This small gear turns on a fixed 2 mm hardened pin inside a servo and drives a 45-tooth aluminium wheel (module 0.3, 20°, shift -0.45) at 9.0 mm centres, 3 : 1, with 0.09 N m at stall. With heights from the lower end of its teeth, the driven wheel lies from 0.45 to 2.65 mm. Another wheel, wide and hat-shaped, is pressed on below zero with a 1.3 mm web and a 3.9 mm bore, and must not wobble. A fixed post ends at -2.5 mm and a brass bush begins at 3.0 mm; the gear should float 0.15 mm between them. It runs greased. 30,000 a year are needed.

3 : 1 gives 15 teeth, shifted by +0.45 to suit the wheel. At stall the flanks bear about 780 MPa, which 42CrMo4 takes as supplied, quenched and tempered. That avoids hardening a part with a reamed bore.

The teeth are 2.85 mm long, which leaves the 0.15 mm float under the bush. Below them the spigot is knurled to 3.98 mm over its crests, 0.08 mm more than the hat's bore, with a tapered lead-in.

The spigot runs on 1.2 mm past the web, down to the post. The bore is then 5.35 mm long over all, and 0.01 mm of play on the pin tilts the hat's rim by only about 0.014 mm. The tooth roots are 4.02 mm across, so 1 mm of steel remains round the 2.01 mm bore. Even so, pressing the hat on closes the bore under the web by about 0.01 mm. That is all its play, and a gear reamed to size beforehand would bind on its pin. The bore is therefore drilled 1.9 mm at first and reamed to 2.01 mm only once the hat is on, which the unhardened steel allows and which saves a second reaming.

The part in FreeCAD (millimetres):

```python
"""Pinion B."""

import math

import FreeCAD as App
import Part
from FreeCAD import Vector


class Gear:
    def __init__(self, module, teeth, shift, face, thin):
        self.module, self.teeth, self.shift, self.face, self.thin = module, teeth, shift, face, thin


PRESSURE_ANGLE = 20
PINION_B = Gear(0.3, 15, 0.45, 2.85, 0.01)
SPIGOT_B = 3.9
KNURL_RISE = 0.08  # of the knurl's crests over the hat's bore; the spigot is drawn plain at its crests
JOURNAL_B = 1.2  # pinion B runs on below its wheel's web, so that its long bore keeps the hat from cocking
HAT_WEB = 1.3
PIN_BORE = 2.01  # drilled 1.9 and reamed to this size only once the hat is on, as the press closes the bore by about 0.01
LEAD_IN, BREAK = 0.3, 0.1
LEAD_SLOPE = 0.1  # what a spigot's lead-in takes off its radius


def tip_d(gear):
    return gear.module * (gear.teeth + 2 + 2 * gear.shift)


def root_d(gear):
    return tip_d(gear) - 4.5 * gear.module


def tooth_gaps(gear):
    """What the hob takes away round a spur gear's involute teeth; one tooth points along +x."""
    pressure, pitch_r = math.radians(PRESSURE_ANGLE), gear.module * gear.teeth / 2
    base_r, root_r, tip_r = pitch_r * math.cos(pressure), root_d(gear) / 2, tip_d(gear) / 2 + 0.01
    thick = gear.module * (math.pi / 2 + 2 * gear.shift * math.tan(pressure)) - gear.thin

    def flank(r, side, tooth):
        roll = math.acos(min(base_r / r, 1))
        half = thick / (2 * pitch_r) + math.tan(pressure) - pressure - math.tan(roll) + roll
        angle = 2 * math.pi * tooth / gear.teeth + side * half
        return Vector(r * math.cos(angle), r * math.sin(angle), 0)

    middle = base_r + 0.45 * (tip_r - base_r)
    edges = []
    for k in range(gear.teeth):
        edges += [
            Part.LineSegment(flank(root_r, -1, k), flank(base_r, -1, k)).toShape(),
            Part.Arc(*[flank(r, -1, k) for r in (base_r, middle, tip_r)]).toShape(),
            Part.LineSegment(flank(tip_r, -1, k), flank(tip_r, 1, k)).toShape(),
            Part.Arc(*[flank(r, 1, k) for r in (tip_r, middle, base_r)]).toShape(),
            Part.LineSegment(flank(base_r, 1, k), flank(root_r, 1, k)).toShape(),
            Part.LineSegment(flank(root_r, 1, k), flank(root_r, -1, k + 1)).toShape(),
        ]
    teeth = Part.Face(Part.Wire(edges)).extrude(Vector(0, 0, gear.face))
    return Part.makeCylinder(tip_r + gear.module, gear.face).cut(teeth)


def turned(profile):
    """A blank turned about z from its half section of (radius, z) corners."""
    # drawn on the -x side, so that the seam falls in a tooth gap
    points = [Vector(-r, 0, z) for r, z in profile]
    section = Part.Face(Part.makePolygon(points + points[:1]))
    return section.revolve(Vector(0, 0, 0), Vector(0, 0, 1), 360)


def pinion_profile(gear, spigot):
    """Teeth from z = 0 up; spigot holds the corners of what lies under them, from the bore outward."""
    bore, tip = PIN_BORE / 2, tip_d(gear) / 2
    return [*spigot, (tip, 0), (tip, gear.face - BREAK), (tip - BREAK, gear.face), (bore + BREAK, gear.face), (bore, gear.face - BREAK)]


def pinion_b_profile():
    bore, outside, low = PIN_BORE / 2, (SPIGOT_B + KNURL_RISE) / 2, -HAT_WEB - JOURNAL_B
    return pinion_profile(PINION_B, [(bore, low + BREAK), (bore + BREAK, low), (outside - LEAD_SLOPE, low), (outside, low + LEAD_IN), (outside, 0)])


blank, gaps = turned(pinion_b_profile()), tooth_gaps(PINION_B)

result = blank.cut(gaps)
Part.show(result)
```
